A desktop laser marker measures the height of its work with a hinged arm, which the operator folds down by hand until its end touches; we need the tip that does the touching, 1,000 a year. It goes into an M3 thread that runs through the 8 mm square aluminium arm, square to the arm's lower face, and it meets steel, anodised aluminium and phone glass with at most 1 N. On the bare plate the arm lies level, but on work 90 mm high it slopes down towards its hinge at 37° and the work reaches 24 mm behind the point touched, yet only the tip may touch, and the height must read true at every angle between.

The tip must not mark the work and must give the same height at any lean. I turn it in one piece from acetal, which is softer than glass, steel and the anodised layer.

It ends in a 5 mm ball, so the point touched always lies 2.5 mm below the ball's centre. The tip stands 16 mm off the arm. At 37° the arm's face is then 13.5 × cos 37° + 2.5 = 13.3 mm above the work at the stylus, and comes down to it 26 mm behind the ball, beyond the 24 mm needed.

A 5 mm collar seats on the arm. The 2.3 mm neck between thread and collar lets it seat fully. Even with the whole 1 N sideways, the neck sees 1 × 17.3 = 17.3 N·mm, or about 14 MPa, which is low for acetal. The shank is 3.5 mm thick, with 0.5 mm fillets at collar and ball.

The part in CadQuery (millimetres):

```python
"""Stylus, drawn ball up; z counts from the collar's seat on the arm's lower face."""

import math
import cadquery as cq

STYLUS_L = 16
STYLUS_D = 3.5
STYLUS_BALL = 5
STYLUS_THREAD, STYLUS_RELIEF, STYLUS_COLLAR = 6, (2.3, 1.3), 3

stylus = (
    cq.Workplane("XY", origin=(0, 0, -STYLUS_THREAD))
    .circle(3 / 2)  # M3
    .extrude(STYLUS_THREAD - STYLUS_RELIEF[1])
    .edges("<Z")
    .chamfer(0.35)
    .faces(">Z")
    .workplane()
    .circle(STYLUS_RELIEF[0] / 2)
    .extrude(STYLUS_RELIEF[1])
    .faces(">Z")
    .workplane()
    .circle(STYLUS_BALL / 2)
    .extrude(STYLUS_COLLAR)
    .faces(">Z")
    .workplane()
    .circle(STYLUS_D / 2)
    .extrude(STYLUS_L - STYLUS_BALL / 2 - STYLUS_COLLAR)
    .faces(">Z")
    .workplane()
    .sphere(STYLUS_BALL / 2)
)

result = (
    stylus.edges("%CIRCLE")
    .filter(lambda e: math.isclose(e.radius(), STYLUS_D / 2, rel_tol=1e-6))
    .fillet(0.5)
)
```
